Each time a floor robot touches furniture, its curved bumper slides back 4 mm, and this part pushes it out again. Heights are from the floor, positions from the body's centre, nose toward −y. The bumper's inner face has a radius of 160.2. The fixed point is a boss at (0, −131), its top at z 42.5, with a pilot hole for a 2.2 mm screw. Space is tight: a sensor board passes above z 44, bumper guides lie below z 33.5, with screw heads at (±27, −140) up to z 37, and a fin on the bumper comes back to y −147.5 at x 0. The push should be even on left and right, and add no more than about 1 N over the travel, so that a light touch still registers. Expect damp dust and many thousands of strokes. Yearly need: 50,000.

Two arms in one strip push evenly on both sides of the middle and need only one screw. Each arm is 26 long, 6 wide and 0.2 thick, and leans forward 20 degrees. Only the tab holds the strip, so each side bends from the tab's edge, over about 32 mm. At 190,000 MPa its rate is 3 × 190,000 × 0.004 / 32³ = 0.07 N/mm, so the 4 mm stroke adds 0.3 N an arm, about 0.6 N in all.

Stainless 301 stands the damp and needs no plating. The strip is blanked and formed in one run. At the drawn 20 degrees the tips end 0.8 mm short of the resting bumper, so the tool must bend the arms 8 degrees further, to 28. That brings the tips 3.3 mm forward and leaves 2.5 mm as preload, 0.2 N an arm. With that and the full stroke the strip sees up to about 360 MPa beside the tab. Soft 301 yields below 300 MPa, so this calls for a hard temper.

The middle stands at y −146.7, 0.8 mm behind the fin's end position. A tab 7 wide rises from it and bends back to the boss, under the sensor board. All bends have a 2.3 mm inner radius.

CAD program (OpenSCAD, mm):

```openscad
/*
Leaf spring. Two arms that lean forward to the bumper, and a tab bent back to the screw's boss.

The origin is on the back of the strip's middle, at (0, -146.5, 37) in the robot; -y is forward and z is up.
The arms are drawn at 20 degrees, without the further 8 that the tool gives them.
*/

$fn = 96;

SMALL_CLEAR = 2.5;
LEAF_T = 0.2;
LEAF_Y = -146.5;
LEAF_Z = 37;
LEAF_W = 6;
LEAF_ROOT = 9;
LEAF_ARM = 26;
LEAF_ANGLE = 20;
LEAF_BEND = 2.3;
LEAF_SCREW = [0, -131];
LEAF_SEAT = 42.5;
TAB_W = 7;

function polar(r, angle, at = [0, 0]) = at + r * [cos(angle), sin(angle)];

function arc(r, from, to, at = [0, 0], steps = 24) =
    [for (i = [0:steps]) polar(r, from + (to - from) * i / steps, at)];

// An outline and its mirror image on the other side.
module paired() {
    children();
    mirror([1, 0]) children();
}

// Outlines (y, z), extruded along x.
module across(width) {
    rotate([90, 0, 90])
        linear_extrude(width, center = true)
            children();
}

outer = LEAF_BEND + LEAF_T;
middle = [LEAF_ROOT, -LEAF_BEND - LEAF_T];
heel = polar(outer, 90 - LEAF_ANGLE, middle);
toe = polar(LEAF_BEND, 90 - LEAF_ANGLE, middle);
seat = LEAF_SEAT - LEAF_Z;
screw = LEAF_SCREW[1] - LEAF_Y;
bend = [LEAF_BEND, seat - LEAF_BEND];

module arm() {
    polygon(concat(
        [[0, 0]],
        arc(outer, 90, 90 - LEAF_ANGLE, middle),
        [polar(LEAF_ARM, -LEAF_ANGLE, heel), polar(LEAF_ARM, -LEAF_ANGLE, toe)],
        arc(LEAF_BEND, 90 - LEAF_ANGLE, 90, middle),
        [[0, -LEAF_T]]
    ));
}

module tab() {
    polygon(concat(
        [[0, 0], [-LEAF_T, 0]],
        arc(outer, 180, 90, bend),
        [[screw + 4, seat + LEAF_T], [screw + 4, seat]],
        arc(LEAF_BEND, 90, 180, bend)
    ));
}

difference() {
    union() {
        linear_extrude(LEAF_W, center = true)
            paired() arm();
        across(TAB_W) tab();
    }
    translate([0, screw, seat - 1])
        cylinder(d = SMALL_CLEAR, h = 2);
}
```
